- Floor and lower sides of a 1U plug-in power module. Carries all the rest, about 5 kg in total, and slides on the shelf, so nothing may project below.
- Datum: x from middle, y from front, z from underside; mm.
- Circuit board standoffs, 4.2 seats: (±119, 37.5), (-21.2, 37.5), (43.3, 37.5), (-78, 193), (119, 193), (-119, 292), (119, 360), (-16, 402), (9.5, 191), (-7, 320); y 401 at x -82.5, -29.5, 15.5, 99.
- M3 screws: floor, y 5.5, x -118, -25.95, 38.55, 118; sides, z 34, y 25, 200, 390; rear (x, z) (±123.5, 30), (±123.5, 37), (3.5, 9.5).
- Cover: skirts' inner faces x ±129, down to z 25; lid underside z 42; rear wall y 414 to 415. The seam must block radio noise.
- Plugs overhang, undersides z 1.3: x 19.5 to 95 until y 434; x -78.5 to -33.5 until y 428.
- Latch pivots, 4 mm: y 6.5, z 13. The arms lie at x ±123.5 to ±127.5; their tips, radius 2.8, reach out through the side walls, swing below to y 14.5, z 7, and stop there.
- 20,000 yearly.

The tray has to carry, screen and slide, so it is one U of 1 mm galvanised steel, pierced and folded in a progressive die. Bends have a 1 mm inner radius.

Its outer faces stand at x ±128.8, 0.2 mm inside the skirts. Twelve dimples a side, 0.2 high and 31 mm apart, close that play and break up the seam.

Floor screws sit in countersinks, so nothing drags on the shelf. The side and rear screws need more thread than 1 mm of sheet gives, so they get inward collars, 2.1 mm through in all. At the rear, the side walls turn in as two flanges and a middle tab turns up from the floor, to meet the cover's wall.

Two tongues run out under the plugs as far as their mouths and guard them when the module is set down.

Each front corner is cut away for the latch arm, but a round of metal stays about the 4.1 mm pivot hole. The cut's upper edge, at z 9.8, is the arm's stop.

The model, in FreeCAD:

```python
"""Tray."""

import math

import FreeCAD as App
import Part
from FreeCAD import Vector

W, D, H = 260, 415, 43
T, R = 1, 1  # sheet and inner bend radius
SKIRT_Z, SEAM = 25, 0.2  # play between tray and skirt
WALL_X = W / 2 - T - SEAM
CSK_D = 5.6
CSK_HOLE = 4.4
COLLAR_H = 1.1
FAN_X0, FAN_PITCH = 6.3, 64.5
FAN_X = [FAN_X0 + k * FAN_PITCH for k in (-1, 0, 1)]
TAB_X, TAB_Y = [-118, FAN_X0 - FAN_PITCH / 2, FAN_X0 + FAN_PITCH / 2, 118], 5.5
TAB_W = 10
RELIEF = 1.5
POSTS = [(9.5, 191), (-7, 320)]
SIDE_Z, SIDE_SCREWS = 34, (25, 200, 390)
DIMPLE_D, DIMPLE_Y = 3, range(35, 390, 31)  # dimples of the tray close the seam against radiation
CORNER_SCREWS = [(s * 123.5, z) for s in (-1, 1) for z in (37, 30)]
MID_SCREW, CORNER_X = (3.5, 9.5), 122
LEVER_X = 125.5
LEVER_W = 4
LEVER_OPEN = 65
PIVOT_Y = 6.5
PIVOT_Z = 13
PIVOT_D = 4
CAM_R = 10
CAM_SHUT = -12
CAM_END_R = 2.8
CHEEK_X = LEVER_X - LEVER_W / 2 - 0.2  # inner side of the corner cut, 0.2 clear of the latch arm
DC_PLUG, AC_PLUG = (57.25, 75.5, 18.5, D + 19, D + 2), (-56, 45, 15.5, D + 13, D - 3)
PLUG_Y = 408.5
EAR_W = 8
EAR_Y = 401
STANDOFF_D = 4.2
EARTH_SCREW, FILTER_SCREW = (-16, 402), (-119, 292)
BOARD_SCREWS = [*[(x, 37.5) for x in (-119, FAN_X[0] + 37, FAN_X[1] + 37, 119)], (-78, 193), (119, 193), FILTER_SCREW, (119, 360)]
EARS = [(x + s * (w + EAR_W) / 2, EAR_Y) for x, w, *_ in (AC_PLUG, DC_PLUG) for s in (-1, 1)]


def trough(half_width, z, radius):
    """A block as long as the tray, rounded along its two lower edges."""
    block = Part.makeBox(2 * half_width, D, top, Vector(-half_width, 0, z))
    bends = [
        e for e in block.Edges
        if abs(e.CenterOfMass.z - z) < 0.01 and abs(e.CenterOfMass.x) > 1
    ]
    return block.makeFillet(radius, bends)


def folded(block, inward):
    """An angle of folded sheet: the outer two sides of a block, bent at one edge."""

    def bent(shape, radius):
        bend = min(shape.Edges, key=lambda e: e.CenterOfMass.dot(inward))
        return shape.makeFillet(radius, [bend])

    return bent(block, R + T).cut(bent(block.translated(inward), R))


def stud_at(angle):
    """y and z of the latch's stud, turned in the opening sense."""
    a = math.radians(CAM_SHUT + angle)
    return PIVOT_Y + CAM_R * math.sin(a), PIVOT_Z - CAM_R * math.cos(a)


def tapped_collars(body, places):
    """M3 collars, each rising from the face of the sheet."""
    collars = [Part.makeCylinder((3 + T) / 2, COLLAR_H, point, way) for point, way in places]
    bores = [Part.makeCylinder(1.5, T + COLLAR_H, point - way * T, way) for point, way in places]
    return body.fuse(collars).cut(bores)


FLOOR_SCREWS = [Vector(x, TAB_Y, 0) for x in TAB_X]
TRAY_COLLARS = [(Vector(s * (WALL_X - T), y, SIDE_Z), Vector(-s, 0, 0)) for s in (-1, 1) for y in SIDE_SCREWS]
TRAY_COLLARS += [(Vector(x, D - 2 * T, z), Vector(0, -1, 0)) for x, z in [*CORNER_SCREWS, MID_SCREW]]
DIMPLES = [(Vector(s * WALL_X, y, SIDE_Z), Vector(s, 0, 0)) for s in (-1, 1) for y in DIMPLE_Y]
STANDOFFS = [*BOARD_SCREWS, EARTH_SCREW, *EARS, *POSTS]

x, top = WALL_X - T / 2, H - T - R
open_y, open_z = stud_at(LEVER_OPEN)
origin, x_axis = Vector(0, 0, 0), Vector(1, 0, 0)

# floor and side walls
tray = trough(WALL_X, 0, R + T).cut(trough(WALL_X - T, T, R))

# room for the cover's rear wall and the middle tab
tray = tray.cut(Part.makeBox(2 * CORNER_X, 2 * T, T, Vector(-CORNER_X, D - T, 0)))
relief_w = TAB_W + 2 * RELIEF
tray = tray.cut(Part.makeBox(relief_w, 8, T, Vector(MID_SCREW[0] - relief_w / 2, D - 4, 0)))

# tongues that guard the plugs
for px, w, _, mouth, _ in (DC_PLUG, AC_PLUG):
    tongue = Part.makeBox(w, mouth - PLUG_Y, T, Vector(px - w / 2, PLUG_Y, 0))
    upright = [e for e in tongue.Edges if abs(e.CenterOfMass.z - T / 2) < 0.01]
    tray = tray.fuse(tongue.makeFillet(1.5, upright))

# middle tab
mid_block = Part.makeBox(TAB_W, 10 - T, MID_SCREW[1] + 5, Vector(MID_SCREW[0] - TAB_W / 2, D - 10, 0))
tray = tray.fuse(folded(mid_block, Vector(0, -T, T)))

# corner tabs
for s in (-1, 1):
    tray = tray.cut(Part.makeBox(T, 8, H, Vector(s * x - T / 2, D - 4, SKIRT_Z - 0.5)))
corner_block = Part.makeBox(
    WALL_X - CORNER_X + 2.5, 10 - T, top - SKIRT_Z - 1, Vector(CORNER_X - 2.5, D - 10, SKIRT_Z + 1)
)
corner = folded(corner_block, Vector(-T, -T, 0))
tray = tray.fuse(corner).fuse(corner.mirror(origin, x_axis)).removeSplitter()

# the cam swings here, and stops at the upper edge
pivot = Vector(CHEEK_X, PIVOT_Y, PIVOT_Z)
swing_y, swing_z = open_y + CAM_END_R + 0.5, open_z + CAM_END_R
swing = Part.makeBox(W / 2 - CHEEK_X, 2 * swing_y, 2 * swing_z, Vector(CHEEK_X, -swing_y, -swing_z))
swing = swing.cut(Part.makeCylinder(PIVOT_Y - 0.5, W / 2 - CHEEK_X, pivot, x_axis))
pin = Part.makeCylinder(PIVOT_D / 2 + 0.05, W / 2 - CHEEK_X, pivot, x_axis)
for tool in (swing, pin):
    tray = tray.cut(tool).cut(tool.mirror(origin, x_axis))

tray = tray.fuse([Part.makeCone(DIMPLE_D / 2 + SEAM, DIMPLE_D / 2, SEAM, point, way) for point, way in DIMPLES])
tray = tray.cut([Part.makeCone(DIMPLE_D / 2 + SEAM, DIMPLE_D / 2, SEAM, point - way * T, way) for point, way in DIMPLES])

tray = tray.cut([Part.makeCylinder(STANDOFF_D / 2, T, Vector(px, py, 0)) for px, py in STANDOFFS])
tray = tapped_collars(tray, TRAY_COLLARS)
tray = tray.cut([Part.makeCylinder(CSK_HOLE / 2, T, point) for point in FLOOR_SCREWS])
tray = tray.cut([Part.makeCone(CSK_D / 2, 0, CSK_D / 2, point) for point in FLOOR_SCREWS])

result = tray
Part.show(result)
```
